- Rigid elbow of a desktop robot's right arm: it joins upper arm and forearm at a fixed bend and shows as a black joint below the white upper arm.
- Datum: the upper arm's flat end face. Its socket is a hole 22.4 mm across, with a 1.5 mm flat toward the body, through the 4 mm end wall into the hollow arm.
- The forearm's axis starts 6.1 mm below that face, nearly on the socket's axis, and is bent about 14° from it, mostly forward.
- The forearm with its band has a 14.4 mm bore, again with a 1.5 mm flat toward the body. From the other end, the hand's peg fills it to 18 mm from the start.
- A 2.2 × 13 screw enters the bore through the flat side at 14.5 mm, with 4.8 mm left for thread.
- Load: 1.3 N at the fingertips, about 76 mm down the forearm.
- 100 a year.

Black PLA gives the colour, so the elbow is a print of its own. The visible part is a wedge between two 27 mm circles, one on each neighbour's face; it makes the bend.

Upward, a 22 mm spigot, 5 mm long, is glued into the upper arm's 4 mm end wall and ends 1 mm inside the hollow. Downward, a 14 mm peg runs 17.8 mm into the forearm and stops just short of the hand's peg. Both carry a flat, so the arm can only go together at the right turn. The peg has a 1.8 mm pilot hole in its flat for the forearm's screw, so the forearm can come off again.

It prints standing on the spigot, which puts the layers across the peg. That is harmless here: 1.3 N × 76 mm = 99 N mm on a 14 mm peg is about 0.4 MPa. The wedge overhangs the spigot by 2.5 mm, and by 4 mm at the flat; this ledge seats on the upper arm and is printed on support.

The model, in build123d:

```python
"""Elbow right."""

from functools import cache
from build123d import *

FIT = 0.2  # a side, where pieces are pushed or glued together
LEAD_IN = 0.5
ELBOW = Location((17.5, -0.6, -14), (165, 14, 0))  # the upper arm's end, z toward the hand
FOREARM = Location((19, -1.9, -19.8), (151, 10, 0))  # top of the upper band, z toward the hand, x outward
ELBOW_D = 27
FOREARM_PROFILE = [(15, 3.6), (16.1, 14), (16.2, 27.5)]  # radius, z
FOREARM_SCREWS = (14.5, 21.5)  # z
FOREARM_SCREW = (2.2, 13)
ELBOW_SPIGOT_D, ELBOW_SPIGOT_L, PEG_D, KEY_FLAT = 22, 5, 14, 1.5
FOREARM_HEAD_SINK = 2.4
DOWN = Rot(X=180)
PEG_SCREWS = [Pos(FOREARM_HEAD_SINK - FOREARM_PROFILE[1][0], 0, z) * Rot(Y=-90) for z in FOREARM_SCREWS]
PEG_GRIP = FOREARM_PROFILE[1][0] - FOREARM_HEAD_SINK - PEG_D / 2 + KEY_FLAT
PEGS_MEET = sum(FOREARM_SCREWS) / 2


def turned(profile, radius=0.0, corners=()):
    """A solid of revolution about z through points (r, z); the corners listed are rounded."""
    with BuildPart() as solid:
        with BuildSketch(Plane.XZ) as section:
            Polygon(*profile, align=None)
            if corners:
                fillet([section.vertices().sort_by_distance(profile[k])[0] for k in corners], radius)
        revolve()
    return solid.part


def bore(d, depth, lead=LEAD_IN):
    """A hole down from z = 0, with a lead-in."""
    return turned([(0, 0), (d / 2 + lead, 0), (d / 2, -lead), (d / 2, -depth), (0, -depth)])


def pilot(screw, grip):
    """The hole in which a screw forms its thread; the head bears on z = 0."""
    d, length = screw
    return Pos(Z=-grip) * bore(0.8 * d, length - grip + 1, 0.12 * d)


def keyed_peg(d, length, grow=0.0):
    """A peg up from z = 0 with a flat toward -x; with grow, the socket that takes it."""
    r = d / 2 + grow
    with BuildPart() as peg:
        if grow:
            add(turned([(0, 0), (r + LEAD_IN, 0), (r, LEAD_IN), (r, length), (0, length)]))
        else:
            add(turned([(0, 0), (r, 0), (r, length - LEAD_IN), (r - LEAD_IN, length), (0, length)]))
        split(bisect_by=Plane.YZ.offset(KEY_FLAT - r))
    return peg.part


@cache
def make_elbow_left():
    forearm = ELBOW.inverse() * FOREARM
    with BuildPart() as elbow:
        with BuildSketch(Plane.XY, Plane(forearm)):
            Circle(ELBOW_D / 2)
        loft()
        with Locations(DOWN):
            add(keyed_peg(ELBOW_SPIGOT_D, ELBOW_SPIGOT_L))
        with Locations(forearm):
            add(keyed_peg(PEG_D, PEGS_MEET - FIT))
        with Locations(forearm * PEG_SCREWS[0]):
            add(pilot(FOREARM_SCREW, PEG_GRIP), mode=Mode.SUBTRACT)
    return elbow.part


piece = make_elbow_left()

with BuildPart() as right:
    mirror(piece, about=Plane.XZ)

result = right.part
```
